A sensor head for vacuum coating turns its crystal carousel through an upright spindle. This block holds the spindle's upper bush. Datum: spindle axis and block underside, with y toward the carousel.

- Bush: 7 mm seat, 4 mm long, its flange against the underside. It must line up with a second seat in the base, 21.5 mm below.
- Support: two 5.5 mm steel columns at x = ±11, y = 3.5, ending at z = 8. A 4 mm water tube continues up from each.
- A bridge's tongue, 12 mm wide, lies at z = 6.5 to 9 and ends at y = 0. Stop it turning under 300 N mm about the carousel's axis, without carrying it.
- The 67 mm carousel, axis at y = 38.5, lifts out past the block.
- Guide a cover of 80.4 mm bore, centred on y = 33.5, with about 0.5 mm play.
- Vacuum, 130 °C bake; 300 a year.

The block has to tie two columns together, hold a bush in line and stop a bridge from turning. I mill it from 304L, 9 mm thick, and braze it to the columns. The furnace moves the frame, so the 7 mm seat is reamed afterwards, in line with the base's.

Open saddles wrap about a third of each column. They are 5.6 mm wide for a 0.05 mm braze gap, and 8 mm high. The last millimetre narrows to 4.1 mm round the tube, so the block lands on the column's end.

The keyway is 12.05 mm wide and 3 mm deep, which leaves 0.5 mm under the tongue. It takes 300/36 = 8.3 N sideways. Below it remain 6 mm for the 4 mm bush.

Toward the carousel the block is hollowed to a 34 mm radius, 0.5 mm clear of the teeth; 1 mm of wall remains at the bush seat. The opposite side tapers to an 8 mm nose, whose corners stand 0.5 mm from the cover.

The part in CadQuery (millimetres):

```python
"""Bearing block, its underside on z = 0. The origin is on the cover's axis, so the spindle axis stands at y = -33.5."""

import cadquery as cq

PLAY = 0.05  # added to the keyway's width
BRAZE = 0.1  # braze gap, on diameter
MODULE = 0.5
WHEEL_TEETH = 132
PINION_TEETH = 22
WHEEL_Y = 5
PINION_Y = WHEEL_Y - MODULE * (WHEEL_TEETH + PINION_TEETH) / 2
TUBE_D = 4
TUBE_X = 11
TUBE_Y = -30
COLUMN_D = 5.5
SADDLE_H = 8
BUSH_D = 7
ARM_W = 12
BRIDGE_T = 9
BLOCK_BACK_Y, BLOCK_SIDE_Y, NOSE_W, NOSE_Y = -28.5, -34, 8, -39.5
BLOCK_BACK_R = 34  # the carousel lifts out past it
KEYWAY_H = 3
TUBES = [(-TUBE_X, TUBE_Y), (TUBE_X, TUBE_Y)]


def block_outline():
    half = [(TUBE_X, BLOCK_BACK_Y), (TUBE_X, BLOCK_SIDE_Y), (NOSE_W / 2, NOSE_Y)]
    return [(-x, y) for x, y in half] + half[::-1]


keyway = (
    cq.Workplane("XY", origin=(0, PINION_Y, BRIDGE_T - KEYWAY_H))
    .box(ARM_W + PLAY, 2 * BUSH_D, KEYWAY_H, centered=(True, True, False))
)

block = (
    cq.Workplane("XY")
    .polyline(block_outline())
    .close()
    .extrude(BRIDGE_T)
    .cut(cq.Workplane("XY").center(0, WHEEL_Y).circle(BLOCK_BACK_R).extrude(BRIDGE_T))
    .cut(keyway)
    .cut(cq.Workplane("XY").pushPoints(TUBES).circle((TUBE_D + BRAZE) / 2).extrude(BRIDGE_T))
    .cut(cq.Workplane("XY").pushPoints(TUBES).circle((COLUMN_D + BRAZE) / 2).extrude(SADDLE_H))
    .cut(cq.Workplane("XY").center(0, PINION_Y).circle(BUSH_D / 2).extrude(BRIDGE_T))
)

result = block
```
